A servo's output has to be joined to a flat 2 mm sheet bracket, and this part does it. Take the tip of the output shaft as datum. The shaft has a 25-tooth spline, 5.9 mm over the teeth and 5.3 mm at the roots, running 5.8 mm back from the tip, and is tapped M3. The servo's cover ends 5.7 mm below the tip. The bracket lies square to the shaft; it has an 8 mm centre hole and four 3.2 mm holes on a 14 mm circle, of which two opposite ones get M3 × 8 screws. The head of the M3 centre screw, 5.6 mm across, must sit inside the 8 mm hole. Stall torque is 1.08 N·m either way, with up to 0.26 N·m of bending from the payload and the parts that carry it. Users take the part off and refit it. Each head has two, so 100,000 a year.

Everything here is round about the shaft, so the part is turned from bar, in aluminium 6061-T6.

A 20 mm disc, 2.2 mm thick, carries four tapped holes with 4.4 turns of M3 and leaves 1.5 mm of metal outside them. At stall the two screws take 1,080 / 14 = 77 N each.

The hub is 8.8 mm across with a broached socket 3.5 mm deep. An undercut of 6.6 × 0.7 mm at its floor lets the broach's chips break off, and a chamfered mouth leads the spline in. That leaves 2.2 mm of full teeth. Stall gives 1,080 / 2.8 = 386 N on 25 × 0.28 × 2.2 = 15.4 mm², or 25 MPa.

The socket's floor rests on the shaft's tip, with 1.1 mm of metal under the centre screw's head. The hub ends 2.2 mm above the servo's cover.

The model, in build123d:

```python
"""Horn. Origin on the face that the bracket lies on; the hub points to -z."""

import math
from build123d import *

RING_R = 7
M3 = 3
SPLINE_TEETH, SPLINE_D, SPLINE_ROOT_D, SPLINE_PLAY = 25, 5.9, 5.3, 0.05
HORN_D, HORN_T, HUB_D, HORN_H = 20, 2.2, 8.8, 4.6
SOCKET_DEPTH = 3.5
UNDERCUT_D, UNDERCUT_L = 6.6, 0.7  # at the socket's floor, where the broach's chips break off
ON_BASE = (Align.CENTER, Align.CENTER, Align.MIN)


def up(z):
    return Plane.XY.offset(z)


def turned(points):
    """The half section (r, z) of a round piece, to be revolved about z."""
    with BuildSketch(Plane.XZ) as section:
        with BuildLine():
            Polyline(*points, close=True)
        make_face()
    return section.sketch


def serration(grow=0):
    """The corners of the 25T spline's outline, with a tooth on +x; grow is added to both diameters."""
    tip, root = (SPLINE_D + grow) / 2, (SPLINE_ROOT_D + grow) / 2
    corners = [(r, 2 * math.pi * (k + f) / SPLINE_TEETH) for k in range(SPLINE_TEETH) for r, f in ((tip, -0.1), (tip, 0.1), (root, 0.4), (root, 0.6))]
    return [(r * math.cos(turn), r * math.sin(turn)) for r, turn in corners]


HORN_CHAMFER = 0.3
HORN_BORE = 3.2

c = HORN_CHAMFER
with BuildPart() as horn:
    revolve(turned([(HORN_BORE / 2, 0), (HORN_D / 2 - c, 0), (HORN_D / 2, -c), (HORN_D / 2, -HORN_T), (HUB_D / 2, -HORN_T),
                    (HUB_D / 2, c - HORN_H), (HUB_D / 2 - c, -HORN_H), (HORN_BORE / 2, -HORN_H)]), Axis.Z)
    with BuildSketch(up(-HORN_H)):  # 25T spline socket
        Polygon(*serration(SPLINE_PLAY), align=None)
    extrude(amount=SOCKET_DEPTH, mode=Mode.SUBTRACT)
    with Locations((0, 0, SOCKET_DEPTH - UNDERCUT_L - HORN_H)):
        Cylinder(UNDERCUT_D / 2, UNDERCUT_L, align=ON_BASE, mode=Mode.SUBTRACT)
    mouth = SPLINE_ROOT_D / 2 + 2 * c
    revolve(turned([(0, -HORN_H), (mouth, -HORN_H), (SPLINE_ROOT_D / 2 - c, 3 * c - HORN_H), (0, 3 * c - HORN_H)]), Axis.Z, mode=Mode.SUBTRACT)
    with PolarLocations(RING_R, 4):  # tapped M3
        Hole(M3 / 2, HORN_T)

result = horn.part
```
